Every small pivot on a crawler's camera lift turns on one of these journals, ten to a machine and 1,500 a year. Heights are from the flat face of the aluminium piece that carries it, which has a 6 mm pilot hole 2 mm deep, with an M4 thread under it. Six of them take a flanged plastic bush, 6 mm bore, that lies from 2 to 9 mm; the other four take a gas spring's eye, 6 mm bore and 5.5 mm wide. The moving piece must swing freely, without rubbing on the face, and must not come off. A hard knock pushes sideways with 1.4 kN at a height of 5 mm. Expect water and grit, and workshop staff who take the joints apart often.

A plain shoulder screw could work its thread loose in the aluminium. Here a turned sleeve of tempered 420 stainless is clamped hard by an M4 button screw through its 4.2 mm bore, and the bush runs on the sleeve.

A 9 mm collar, 1.9 mm high, spreads the clamp on the face and keeps the bush off it. The journal is 5.95 mm and ends at 9.1 mm, so the 7 mm bush keeps 0.2 mm of end play under the screw's head. The tail, 5.97 mm and 1.8 mm long, centres the sleeve and doesn't bottom in its 2 mm hole.

The journal is weakest where it leaves the collar. There 1.4 kN acts on a lever of 3.1 mm and bends the tube alone to about 280 MPa; it yields at 600. One sleeve serves both kinds of joint, so the workshop stocks a single part.

The model, in build123d:

```python
"""Pivot sleeve. The journal of every small pivot, clamped by an M4 screw; z = 0 is the face that carries it."""

from build123d import *

SLIP = 0.03
SPIGOT = 0.05
PIVOT_D = 6
PIVOT_COLLAR = 1.9
PIVOT_L = 9.1


def turn(*corners):
    """Revolves a section about z. A corner is (diameter, z) or (diameter, z, chamfer)."""
    spots, outline = [Vector(c[0] / 2, c[1]) for c in corners], []
    for k, (corner, spot) in enumerate(zip(corners, spots)):
        neighbours = (spots[k - 1], spots[(k + 1) % len(spots)])
        outline += [spot + (n - spot).normalized() * corner[2] for n in neighbours] if len(corner) > 2 else [spot]
    with BuildSketch(Plane.XZ) as section:
        Polygon(*outline, align=None)
    revolve(section.sketch, Axis.Z)


journal = PIVOT_D - SPIGOT
with BuildPart() as sleeve:
    turn((4.2, -1.8), (PIVOT_D - SLIP, -1.8, 0.3), (PIVOT_D - SLIP, 0), (9, 0), (9, PIVOT_COLLAR), (journal, PIVOT_COLLAR), (journal, PIVOT_L, 0.3), (4.2, PIVOT_L))

result = sleeve.part
```
